- Four of these carry a small tray with a drone's flight controller, under 60 g in all, and keep rotor vibration out of it.
- Datum: centre of the lower hole, at the top face of the lower sheet.
- Lower sheet: 1.6 mm thick, 5.5 mm hole, with 3 mm free beneath it.
- Upper sheet: 1.5 mm thick, 5.5 mm hole, underside 6 mm above the datum. Its hole is offset 2.8 mm sideways.
- It must go in and come out by hand, and stay put in a 4 g landing, about 0.6 N each.
- Rotors turn at around 5,000 rpm.
- 8,000 a year.

With so little weight on each mount, a solid plug would be too stiff to filter anything. The body is therefore a hollow barrel in silicone of about 30 Shore A, 8 mm across at its seats and 10 mm at the waist, where the wall thins to 0.8 mm. It leans 2.8 mm to join the two offset holes, so it sits unstrained. Whether it swings slowly enough below rotor speed has to be tested.

At each end a 5.5 mm neck fills the hole, and an 8.5 mm lip stands 1.5 mm over each side of it. The lip folds to pull through and spreads again behind the sheet. It is 1.5 mm high, half the room below. A 3.5 mm bore runs out through both ends, so two core pins can form the hollow in a split mould and the soft part strips off them.

The model, in build123d:

```python
"""Damper."""

import math
from build123d import *

THIN_T = 1.5
BOARD_T = 1.6
BOARD_EARS = (50, 79)
TRAY_EARS = (46, 75)
DAMPER_H, DAMPER_D, DAMPER_SEAT_D = 6, 10, 8
DAMPER_NECK, DAMPER_LIP_D, DAMPER_LIP_H = 5.5, 8.5, 1.5
DAMPER_BORE, DAMPER_WALL = 3.5, 0.8
DAMPER_LEAN = math.dist(BOARD_EARS, TRAY_EARS) / 2


def outline(points, radius=0):
    """A face through the points, anticlockwise, with rounded corners."""
    turning = sum(a[0] * b[1] - b[0] * a[1] for a, b in zip(points, [*points[1:], points[0]]))
    with BuildSketch(mode=Mode.PRIVATE) as shape:
        Polygon(*(points if turning > 0 else points[::-1]), align=None)
        if radius:
            fillet(shape.vertices(), radius)
    return shape.sketch


def facing(origin, way, x_dir=(1, 0, 0)):
    return Plane(origin, x_dir=x_dir, z_dir=way)


UP, DOWN = (0, 0, 1), (0, 0, -1)


def barrel(end_d, waist_d):
    """The damper's leaning body between board and tray."""
    with BuildPart(mode=Mode.PRIVATE) as body:
        for share, d in ((0, end_d), (0.5, waist_d), (1, end_d)):
            with BuildSketch(Plane.XY.offset(share * DAMPER_H)), Locations((share * DAMPER_LEAN, 0)):
                Circle(d / 2)
        loft()
    return body.part


def damper_ends():
    """Where the two necks start, with the thickness that each passes."""
    return (facing((0, 0, 0), DOWN), BOARD_T), (facing((DAMPER_LEAN, 0, DAMPER_H), UP), THIN_T)


with BuildPart() as damper:
    add(barrel(DAMPER_SEAT_D, DAMPER_D))
    add(barrel(DAMPER_BORE, DAMPER_D - 2 * DAMPER_WALL), mode=Mode.SUBTRACT)
    for plane, grip in damper_ends():
        with BuildSketch(facing(plane.origin, plane.x_dir.cross(plane.z_dir))) as section:
            add(outline([(DAMPER_BORE / 2, 0), (DAMPER_NECK / 2, 0), (DAMPER_NECK / 2, grip), (DAMPER_LIP_D / 2, grip),
                         (DAMPER_LIP_D / 2, grip + DAMPER_LIP_H), (DAMPER_BORE / 2, grip + DAMPER_LIP_H)]))
            fillet(section.vertices().group_by(Axis.X)[-1].sort_by(Axis.Y)[-1], 0.8)
        revolve(axis=Axis(plane.origin, plane.z_dir))

result = damper.part
```
